In a friction hinge, a disc spring 20 mm across presses on a stack of washers with roughly 640 N. Between spring and stack we need a piece that spreads this force evenly over a 1 mm laminate friction washer, 28 mm across. It must not turn when the hinge bar does, or the friction would change from one movement to the next.

A 9.9 mm journal runs through the middle and stands 2.8 mm beyond the friction washer. A fixed 4 mm pin, 10.2 mm from the axis, stands 1.8 mm beyond it and must not touch the spring. The spring is 0.8 mm thick when flat, and should still have room on the journal then. The hinge is in sight and gets wiped wet. 400 a year.

A flat keyed disc does the job. It is 28 mm across, the same as the friction washer, so the spring's force reaches the whole face: 640 N over about 520 mm² is 1.2 MPa.

Stainless sheet of 2 mm is thick enough to hide the pin's 1.8 mm, so with new laminate the spring clears the pin by 0.2 mm. It also leaves exactly the spring's flat thickness of 0.8 mm on the journal.

The bore is 10.2 mm, free to slide along the journal as the laminate wears. That wear uses up the 0.2 mm over the pin: once the stack has lost so much, the spring meets the pin and presses less on the laminate. The friction washers must therefore be renewed before the pin's end comes flush with this washer's face. A 4.2 mm hole at 10.2 mm radius goes over the pin and stops the washer turning; 3 mm of metal remains toward the bore and 1.7 toward the rim.

Laser cutting gives outline and both holes in one step, with no tool. The blank is then tumbled, because a burr would score the laminate.

CAD program (build123d, mm):

```python
"""Pressure washer."""

from build123d import *

UP = (0, 0, 1)
STANDING = (Align.CENTER, Align.CENTER, Align.MIN)
SHEET = 2
STUD_D = 28
JOURNAL_D = 10
STOP_R = 10.2
STOP_D = 4


def drill(spots, way, d, depth):
    """Holes from these points along way."""
    with Locations(*[Plane(spot, z_dir=way) for spot in spots]):
        Cylinder(d / 2, depth, align=STANDING, mode=Mode.SUBTRACT)


def boss(spots, way, d, height):
    with Locations(*[Plane(spot, z_dir=way) for spot in spots]):
        Cylinder(d / 2, height, align=STANDING)


t = SHEET

with BuildPart() as part:
    boss([(0, 0, 0)], UP, STUD_D, t)
    drill([(0, 0, 0)], UP, JOURNAL_D + 0.2, t)
    drill([(-STOP_R, 0, 0)], UP, STOP_D + 0.2, t)

result = part.part
```
